- Fixed frame of a small motor lock; a slide moves 12 mm along X on it. 400 a year, cleanroom air.
- Origin: lower dowel on the loader's mounting face. X into the unit, Y rearward, Z up, mm.
- Loader: 3 mm dowels at Y0 Z0 and Y29.75 Z28, 3 proud; M5 screws at Y-10 Z-4, Y14 Z-4, Y29.75 Z17.5.
- Rear face: a spare M4 thread, 10 deep, at X54 Z-7.
- Guide carriage 34.7 x 27 x 10: centre X67.5 Y-16.5, underside Z1, M3 threads on 15 x 20. It needs a straight side reference.
- Its rail, 12 wide, sweeps X22 to 104 above Z6.5.
- The slide sweeps above Z12.5 forward of Y7; a drum above Z30.8 reaches Y24.25.
- Follower post, 7 diameter, pressed in 16 deep at X42 Y-1: 100 N along X at Z35.6.
- Track roller: M8 stud 20 long, X75 Z30.5, ring's middle Y51.
- Upright roller, 11 diameter, on a 6 mm pin: X39.5 Y29.75, Z-12.1 to 4.4, proud at the rear. 20 N on each roller.

One billet of 6061-T6 is milled all over and nickel plated, with the fits masked. The carriage seat, its shoulder and the post's hole are cut in one set-up, because they set how the slide runs against its follower.

The plate is 14.5 mm thick under the carriage and 19 mm at the post. A 16 mm deep press fit there takes the post's 100 × 30.1 = 3,010 N mm at about 14 MPa of bearing pressure.

The carriage is screwed from below. Two threaded holes in the front wall take screws that push it against a rib behind it; the rib stands 2.5 mm above their axis, so the carriage is backed at the height of the push.

The rear wall is 9.5 mm thick, thinner than the 11 mm roller, which therefore stands 0.75 mm proud of it. It clears the drum by 0.75 mm. Above the roller's notch, 38.8 mm of wall holds the pin.

CAD program (OpenSCAD, mm):

```openscad
// Base. Origin: the bottom front corner at the end away from the loader; x runs towards the loader, against the brief's X.
// From the brief's datum: x = 87 - X, y = Y + 38, z = Z + 13.5. The brief's axes are left-handed, these are right-handed.

$fn = 96;

eps = 0.01;

M3_CLEAR = 3.4;
M3_BORE = 6;
RAIL_Y = 21.5;
CARRIAGE_W = 27;
CARRIAGE_H = 10;
CARRIAGE_X = 19.5;
CARRIAGE_HOLES = [for (x = [-7.5, 7.5], y = [-10, 10]) [x, y]];
BASE_L = 87;
BASE_H = 19;
STEP_Y = 21.3;
STEP_R = 5;
FRONT_L = 69;
FRONT_T = 5;
FRONT_H = 25;
WALL_Y = 63;
WALL_T = 9.5;  // thinner than the guide roller, which stands proud of its rear face
WALL_H = 57;
BASE_W = WALL_Y + WALL_T;
WALL_MID = WALL_Y + WALL_T / 2;
SEAT_Z = 14.5;  // carriage seat
SEAT_L = 38.5;
SEAT_FRONT = 7.5;
SHOULDER_Y = RAIL_Y + CARRIAGE_W / 2;
SHOULDER_L = 33;  // a rib that backs the carriage above the push screws
SHOULDER_T = 6;
SHOULDER_H = 22;
CHANNEL_Y = 31;
CHANNEL_R = 6.5;
PLAN = [[0, 0], [FRONT_L, 0], [FRONT_L, STEP_Y, STEP_R], [BASE_L, STEP_Y], [BASE_L, BASE_W], [0, BASE_W]];  // x, y, corner radius
DECK_EDGE = [
    [SEAT_L, SHOULDER_Y, CHANNEL_R],
    [SEAT_L + SHOULDER_Y - CHANNEL_Y, CHANNEL_Y],
    [FRONT_L, CHANNEL_Y, CHANNEL_R],
    [FRONT_L, STEP_Y]
];
FRONT_EDGE = [[SEAT_L + SEAT_FRONT - FRONT_T, FRONT_T, CHANNEL_R], [SEAT_L, SEAT_FRONT]];
CARRIAGE_BORE = 5.5;  // depth of the counterbores underneath
PUSH_XS = [CARRIAGE_X - 7.5, CARRIAGE_X + 7.5];
PUSH_Z = SEAT_Z + CARRIAGE_H / 2;
PUSH_BORE = 3.7;
NOTCH_X = 47.5;
NOTCH_W = 18;
NOTCH_H = 18.2;
NOTCH_Y = 61;
NOTCH_R = 5;
SPARE_AT = [33, 6.5];  // M4 and M8 in the rear wall: x, z
TRACK_AT = [12, 44];
TAP_DEEP = 10;
DOWEL_D = 3;
DOWEL_DEEP = 7;
PRESS = 0.02;
DOWELS = [[WALL_MID, 41.5], [38, 13.5]];  // y, z
MOUNT_HOLES = [[28, 9.5], [52, 9.5], [WALL_MID, 31]];  // M5: y, z
PIN_HOLE = 6;
TRACK_STUD_D = 8;
STROKE = 12;
THROW = STROKE / 2;
AXLE_AT = [25, 37];
CAM_TRACK_R = 14;
CAM_PIN_AT = [AXLE_AT[0] + THROW + CAM_TRACK_R, AXLE_AT[1]];
POST_D = 7;

function xy(p) = [p[0], p[1]];
function unit(v) = v / norm(v);

// The arc of radius r that rounds corner p between its neighbours a and b.
function arc(a, p, b, r, steps = 24) =
    let (
        u = unit(a - p),
        v = unit(b - p),
        half = acos(u * v) / 2,
        centre = p + unit(u + v) * r / sin(half),
        from = p + u * r / tan(half) - centre,
        start = atan2(from[1], from[0]),
        sweep = -sign(cross(u, v)) * (180 - 2 * half)
    )
    [for (i = [0:steps]) centre + r * [cos(start + sweep * i / steps), sin(start + sweep * i / steps)]];

// A polygon; a third number rounds that corner.
module rounded(points) {
    n = len(points);
    polygon([
        for (i = [0:n - 1])
            each len(points[i]) == 3
                ? arc(xy(points[(i + n - 1) % n]), xy(points[i]), xy(points[(i + 1) % n]), points[i][2])
                : [points[i]]
    ]);
}

// A hole down from z = 0, with a counterbore at its mouth.
module counterbore_hole(r, bore_r, bore_deep, deep) {
    translate([0, 0, -deep - eps])
        cylinder(r = r, h = deep + 2 * eps);
    translate([0, 0, -bore_deep])
        cylinder(r = bore_r, h = bore_deep + eps);
}

module body() {
    linear_extrude(SEAT_Z)
        rounded(PLAN);
    // deck, with the carriage's shoulder and the rail's channel
    linear_extrude(BASE_H)
        rounded(concat([[0, SHOULDER_Y]], DECK_EDGE, [for (i = [3:5]) PLAN[i]]));
    translate([0, SHOULDER_Y, 0])
        cube([SHOULDER_L, SHOULDER_T, SHOULDER_H]);
    // front wall
    linear_extrude(FRONT_H)
        rounded(concat([PLAN[0], PLAN[1], [FRONT_L, FRONT_T]], FRONT_EDGE, [[0, SEAT_FRONT]]));
    translate([0, WALL_Y, 0])
        cube([BASE_L, WALL_T, WALL_H]);
}

difference() {
    body();

    // roller notch
    translate([NOTCH_X, BASE_W, -eps])
        linear_extrude(NOTCH_H + eps)
            offset(r = NOTCH_R)
                square([NOTCH_W - 2 * NOTCH_R, 2 * (BASE_W - NOTCH_Y - NOTCH_R)], center = true);
    translate([NOTCH_X, WALL_MID, -eps])
        cylinder(d = PIN_HOLE, h = WALL_H + 2 * eps);
    translate([CAM_PIN_AT[0], CAM_PIN_AT[1], -eps])
        cylinder(d = POST_D, h = WALL_H + 2 * eps);

    for (p = CARRIAGE_HOLES)
        translate([CARRIAGE_X + p[0], RAIL_Y + p[1], 0])
            rotate([180, 0, 0])
                counterbore_hole(M3_CLEAR / 2, M3_BORE / 2, CARRIAGE_BORE, SEAT_Z);
    for (x = PUSH_XS)
        translate([x, 0, PUSH_Z])
            rotate([90, 0, 0])
                counterbore_hole(3 / 2, M3_BORE / 2, PUSH_BORE, SEAT_FRONT);

    for (hole = [[SPARE_AT, 4, TAP_DEEP], [TRACK_AT, TRACK_STUD_D, WALL_T + eps]])
        translate([hole[0][0], BASE_W + eps, hole[0][1]])
            rotate([90, 0, 0])
                cylinder(d = hole[1], h = hole[2] + eps);

    for (p = DOWELS)
        translate([BASE_L + eps, p[0], p[1]])
            rotate([0, -90, 0])
                cylinder(d = DOWEL_D - PRESS, h = DOWEL_DEEP + eps);
    for (p = MOUNT_HOLES)
        translate([BASE_L + eps, p[0], p[1]])
            rotate([0, -90, 0])
                cylinder(d = 5, h = TAP_DEEP + eps);
}
```
